Between a cable's cut jacket and the bar that spreads its wires into a row, four twisted pairs must be kept apart to limit crosstalk. Each pair is two 0.6 mm wires. All sizes in mm, y back from the plug's front, x and z from the cable axis.

- Wire bar: rear face at y 4.4. Its outer wire mouths, 1.3 across, are centred at z 0.20, x ±2.55 and ±3.57; the inner four lie within |x| 2.2.
- Jacket: ends at y 9.6, 2.9 inside.
- Two clamp tips stand behind this piece at y 8.55, |x| 2.6 to 3.4, z ±2.0. They keep it and the bar forward.
- Housing room: 9.1 wide, z ±2.06 from y 6.2 back.
- The pairs are laid in by hand, and their colours must show.
- V-0; −10 to 75 °C.
- Quantity: 2,000,000 a year.

The pairs are laid in sideways, so I give each an open channel: one above, one below and one at each side. Clear V-0 polycarbonate shows the colours, and moulding along the wires leaves the channels free of undercuts.

The upper and lower channels are 1.6 mm wide, with a 1.2 mm web between them. The side channels reach in to 1.4 mm from the axis. The clamp tips begin at 2.6 mm, so each side pair has 1.2 mm to pass, the width of its two wires.

Two ears, 1.8 mm long, bear on the wire bar and leave the wires that length to fan out. Their undersides lie at z 0.85, level with the top of the outer wire mouths.

A 1.15 mm post reaches 1.0 mm into the jacket. Round it, at 0.875 mm radius, there is 5.5 mm of circumference for eight wires that need 4.8 mm.

CAD program (FreeCAD, mm):

```python
"""Divider."""

from math import radians, tan
import FreeCAD as App
import Part
from FreeCAD import Vector

DRAFT = 0.5
WALL = 1.1
PLAY = 0.05
SLOPE = tan(radians(DRAFT))
INSERT_W, INSERT_TOP = 8.9, 1.95
BAR_Y = (WALL + PLAY, 4.4)
DIVIDER_Y, CHANNEL_W, WEB_T, POST_D, POST_L = (6.2, 8.4), 1.6, 1.2, 1.15, 2.2
EAR_X, EAR_W, CHANNEL_X = 3.3, 1.5, 1.4

# four channels, one for each pair; those at the sides are deep enough to lead theirs past the jaws' tips
length = DIVIDER_Y[1] - DIVIDER_Y[0]


def channel(x, z, slot_length, width, angle=0):
    """Round-ended slot centred on (x, z), running through the divider along Y."""
    r = width / 2
    a = slot_length / 2 - r
    outline = [
        Part.LineSegment(Vector(-a, 0, -r), Vector(a, 0, -r)),
        Part.Arc(Vector(a, 0, -r), Vector(a + r, 0, 0), Vector(a, 0, r)),
        Part.LineSegment(Vector(a, 0, r), Vector(-a, 0, r)),
        Part.Arc(Vector(-a, 0, r), Vector(-a - r, 0, 0), Vector(-a, 0, -r)),
    ]
    face = Part.Face(Part.Wire([curve.toShape() for curve in outline]))
    face.rotate(Vector(0, 0, 0), Vector(0, 1, 0), angle)
    face.translate(Vector(x, DIVIDER_Y[0], z))
    return face.extrude(Vector(0, length, 0))


channels = [
    channel(0, z, 2 * INSERT_TOP - WEB_T, CHANNEL_W, 90)
    for z in (-INSERT_TOP, INSERT_TOP)
]
side_channels = [
    channel(x, 0, INSERT_W - 2 * CHANNEL_X, 2 * (INSERT_TOP - WALL))
    for x in (-INSERT_W / 2, INSERT_W / 2)
]
divider = Part.makeBox(
    INSERT_W, length, 2 * INSERT_TOP, Vector(-INSERT_W / 2, DIVIDER_Y[0], -INSERT_TOP)
)
long_edges = [e for e in divider.Edges if e.BoundBox.YLength > length / 2]
divider = divider.makeFillet(0.3, long_edges)
for slot in channels + side_channels:
    divider = divider.cut(slot)

# two ears bear on the load bar, and leave the wires room to fan out
ears = [
    Part.makeBox(
        EAR_W,
        DIVIDER_Y[0] - BAR_Y[1],
        WALL,
        Vector(x - EAR_W / 2, BAR_Y[1], INSERT_TOP - WALL),
    )
    for x in (-EAR_X, EAR_X)
]

# the post enters the cable between the pairs
post = Part.makeCone(
    POST_D / 2,
    POST_D / 2 - POST_L * SLOPE,
    POST_L,
    Vector(0, DIVIDER_Y[1], 0),
    Vector(0, 1, 0),
)
tip = max(post.Faces, key=lambda f: f.CenterOfMass.y)
post = post.makeChamfer(0.15, tip.Edges)

result = divider.multiFuse(ears + [post]).removeSplitter()
Part.show(result)
```
